To move a 19 kg leg exerciser, a carer lifts it by a grip between two wheels, or raises its other end and rolls it on them, and this part is the far half of the frame that holds them. It slides in a level tube of 12.3 mm bore, 130 mm from the machine's middle plane; from that tube's mouth the wheel axle, 33 mm higher and square to it, moves from 63 to 175 mm out, and another rod leaves 147 mm free inside. On the axle go a wheel of 12 mm bore and 24 mm width, centred 82 mm from the middle plane, with a 12 mm wide set collar on each side, and a grip tube of 12.4 mm bore from 57 mm inward; the near half meets it at the middle plane on an M6 stud. A hand knob clamps the rod 18 mm inside the tube's mouth. An M3 hole for a stop screw lies 10 mm inside the mouth, under the rod and 40 degrees from straight down toward the middle plane. The yearly need is 300.

One 12 mm rod can be slider, riser and axle at once, so I bend it from a single length and need no welds. Lifting at the grip puts half of 19 × 9.81 = 186 N on this side. With the axle 175 mm out that is 16 N m at the mouth, or 96 MPa in the plain rod, and chromed S355 is enough.

The first bend turns the rod up by 29 degrees, to gain 33 mm of height over 60 mm. The second turns it square, toward the middle plane. Both have 18 mm centreline radius, so one former serves, and about 46 mm stays straight between them for the bender to grip.

The sliding leg is 145 mm to its corner. It stops short of the other rod when closed and keeps 30 mm in the tube with the axle 175 mm out. Nothing would stop a plain leg there: with the knobs slack, the frame would slide out and the machine drop from the carer's hand. So the leg has a groove for the stop screw, 4 mm wide and 1.2 mm deep, from 18.5 to 133.5 mm from its end and in line with the M3 hole. An M3 × 6 screw reaches 1 mm into it and ends the travel with the axle 63 and 175 mm out. If one screw alone carries the 186 N, that is about 40 MPa of shear. I ask the near half's designer for the same groove, mirrored, and the base frame's for a screw in each tube, put in with threadlocker once the legs are in. The groove raises the 96 MPa to about 110, which S355 still bears. The axle's end has an M6 thread 14 mm deep.

The model, in FreeCAD:

```python
"""Far wheel arm. The origin is the corner of the first bend, on the tube's axis; x points out of the tube, z up, and the middle plane is at y = -130."""

import math
import FreeCAD as App
import Part
from FreeCAD import Vector


def tan(degrees):
    return math.tan(math.radians(degrees))


HIP_AT = (-97, 21.5)
ROD_D, ROD_BEND_R = 12, 18
PITCH = {3: 0.5, 4: 0.7, 5: 0.8, 6: 1, 8: 1.25, 10: 1, 12: 1, 16: 1}  # M10, M12 and M16 are fine threads
BASE_Y, BASE_Z = 130, HIP_AT[1]
ARM_TAP = 14
STOP_LEAN, TRACK_W, TRACK_DEPTH = 40, 4, 1.2
TRACK_ENDS = (18.5, 133.5)  # from the leg's end; a stop screw in the tube runs in this track and ends the travel both ways
WHEEL_ARM_X, WHEEL_ARM_RISE, WHEEL_X = (645, 790), 29, 850
WHEEL_Z = BASE_Z + (WHEEL_X - WHEEL_ARM_X[1]) * tan(WHEEL_ARM_RISE)


def core_depth(size, depth):
    return depth + 2 * PITCH[size]


def tapped(size, depth, at, direction):
    """A blind tapped hole from a point along a direction, with its core hole."""
    thread = Part.makeCylinder(size / 2, depth, at, direction)
    core = Part.makeCylinder(round(size - PITCH[size], 1) / 2, core_depth(size, depth), at, direction)
    return thread.fuse(core)


def bent_rod(corners):
    edges = []
    start = corners[0]
    for before, corner, after in zip(corners, corners[1:], corners[2:]):
        back = (before - corner).normalize()
        ahead = (after - corner).normalize()
        half = back.getAngle(ahead) / 2
        setback = ROD_BEND_R / math.tan(half)
        bend_start = corner + back * setback
        bend_mid = corner + (back + ahead).normalize() * (ROD_BEND_R / math.sin(half) - ROD_BEND_R)
        bend_end = corner + ahead * setback
        edges.append(Part.LineSegment(start, bend_start).toShape())
        edges.append(Part.Arc(bend_start, bend_mid, bend_end).toShape())
        start = bend_end
    edges.append(Part.LineSegment(start, corners[-1]).toShape())
    profile = Part.Wire(Part.Circle(corners[0], corners[1] - corners[0], ROD_D / 2).toShape())
    return Part.Wire(edges).makePipeShell([profile], True, False)


def wheel_arm_path(side):
    top = Vector(WHEEL_X - WHEEL_ARM_X[1], 0, WHEEL_Z - BASE_Z)
    return [Vector(WHEEL_ARM_X[0] - WHEEL_ARM_X[1], 0, 0), Vector(0, 0, 0), top, Vector(top.x, -side * BASE_Y, top.z)]


path = wheel_arm_path(1)

rod = bent_rod(path)
arm = rod.cut(tapped(6, ARM_TAP, path[-1], path[-2] - path[-1]))

# under the leg, turned toward the middle plane
r = TRACK_W / 2
x1, x2 = path[0].x + TRACK_ENDS[0] + r, path[0].x + TRACK_ENDS[1] - r
z = ROD_D / 2 - TRACK_DEPTH
outline = Part.Wire([
    Part.LineSegment(Vector(x1, -r, z), Vector(x2, -r, z)).toShape(),
    Part.Arc(Vector(x2, -r, z), Vector(x2 + r, 0, z), Vector(x2, r, z)).toShape(),
    Part.LineSegment(Vector(x2, r, z), Vector(x1, r, z)).toShape(),
    Part.Arc(Vector(x1, r, z), Vector(x1 - r, 0, z), Vector(x1, -r, z)).toShape(),
])
track = Part.Face(outline).extrude(Vector(0, 0, 2 * TRACK_DEPTH))
track.rotate(Vector(0, 0, 0), Vector(1, 0, 0), 180 - STOP_LEAN)
arm = arm.cut(track)

result = arm
Part.show(result)
```
